Inside an outrunner motor for a drone, one fixed core must hold the windings and both shaft bearings in line. Heights are from the motor's mounting face.

- Mount: a 31 mm hole in the face centres the core; four M4 screws come up at (±14, ±14) mm, reaching 8 mm past it.
- Bearings: two 6001, 28 mm outside and 8 mm wide, at heights 0 to 8 and 16 to 24.
- Stator: 48 mm bore, from 6 to 26, bonded on. Its coils begin at 56 mm diameter and reach down to 3.5.
- The turning cap stays above 25.

The shaft pulls upward with 147 N on the lower bearing's inner ring. Torque on the stator is 5.7 N m. The unbalance turns with the shaft, up to 4,000 rpm. The motor reaches 70 °C. We build 400 a year.

Everything here is round and must share one axis, so the core is turned, in 6061.

An 8 mm shoulder with a 24 mm bore stands between the two bearing seats. The lower bearing pushes up against it, which carries the 147 N of lift. Because the unbalance turns with the shaft, the outer rings would creep in a loose seat. The seats are therefore 27.976 to 27.991 mm, under the bearings' 28. At 70 °C aluminium opens by about 0.015 mm more than steel, so retaining compound goes in as well.

Outside, a 52 mm foot gives the stator a step to rest on and stays inside the coils. Above it the 47.94 mm barrel leaves room for adhesive. Torque is only 5.7 N m/24 mm = 240 N round the bond.

A short 30.9 mm spigot centres the core. The M4 threads are 9.5 mm deep. Eight blind holes between them take out about 12 g.

CAD program (FreeCAD, mm):

```python
"""Stator carrier. The motor's mounting face is at z = 6, so every z here is 6 mm more than the height from that face."""

import FreeCAD as App
import Part
from FreeCAD import Vector
from math import cos, radians, sin

Z = Vector(0, 0, 1)
SIDES = (1, -1)
PITCH = {4: 0.7}
LEAD_IN = 0.5
FLOOR_TOP = 6
PILOT_D = 31
PILOT_H = 1.5
STATOR_BORE = 48
STATOR_LOW = 12
CARRIER_FOOT_D = 52
CARRIER_SPOTS = [(a * 14, b * 14) for a in SIDES for b in SIDES]
BEARING_D = 28
BEARING_W = 8
BEARING_TOP = 30


def downward(spots, z, d, depth):
    return [Part.makeCylinder(d / 2, depth, Vector(x, y, z), -Z) for x, y in spots]


def upward(spots, z, d, depth):
    return [Part.makeCylinder(d / 2, depth, Vector(x, y, z), Z) for x, y in spots]


def tap(spots, z, d, depth):
    core_depth = depth + 2 * PITCH[d]
    return upward(spots, z, d, depth) + upward(spots, z, round(d - PITCH[d], 1), core_depth)


def spin(outside, inside):
    """Revolves about z the section between two lists of (diameter, z) that run the same way."""
    points = [Vector(d / 2, 0, z) for d, z in [*outside, *reversed(inside)]]
    section = Part.Face(Part.makePolygon([*points, points[0]]))
    return section.revolve(Vector(0, 0, 0), Z, 360)


CARRIER_LOW = FLOOR_TOP - PILOT_H
CARRIER_OUT = [(PILOT_D - 0.7, CARRIER_LOW), (PILOT_D - 0.1, CARRIER_LOW + 0.3), (PILOT_D - 0.1, FLOOR_TOP), (CARRIER_FOOT_D, FLOOR_TOP), (CARRIER_FOOT_D, STATOR_LOW),
               (STATOR_BORE - 0.06, STATOR_LOW), (STATOR_BORE - 0.06, BEARING_TOP - LEAD_IN), (STATOR_BORE - 1, BEARING_TOP)]
BEARING_SEAT = BEARING_D - 0.015
CARRIER_IN = [(BEARING_D + 0.6, CARRIER_LOW), (BEARING_SEAT, CARRIER_LOW + 0.3), (BEARING_SEAT, FLOOR_TOP + BEARING_W), (BEARING_D - 4, FLOOR_TOP + BEARING_W),
              (BEARING_D - 4, BEARING_TOP - BEARING_W), (BEARING_SEAT, BEARING_TOP - BEARING_W), (BEARING_SEAT, BEARING_TOP - LEAD_IN), (BEARING_D + 1, BEARING_TOP)]
CARRIER_HOLES = (tap(CARRIER_SPOTS, FLOOR_TOP, 4, 9.5)
                 + downward([(19 * cos(radians(a)), 19 * sin(radians(a))) for k in range(0, 360, 90) for a in (k - 13, k + 13)], BEARING_TOP, 6, 19))

part = spin(CARRIER_OUT, CARRIER_IN)
for hole in CARRIER_HOLES:
    part = part.cut(hole)

result = part
Part.show(result)
```
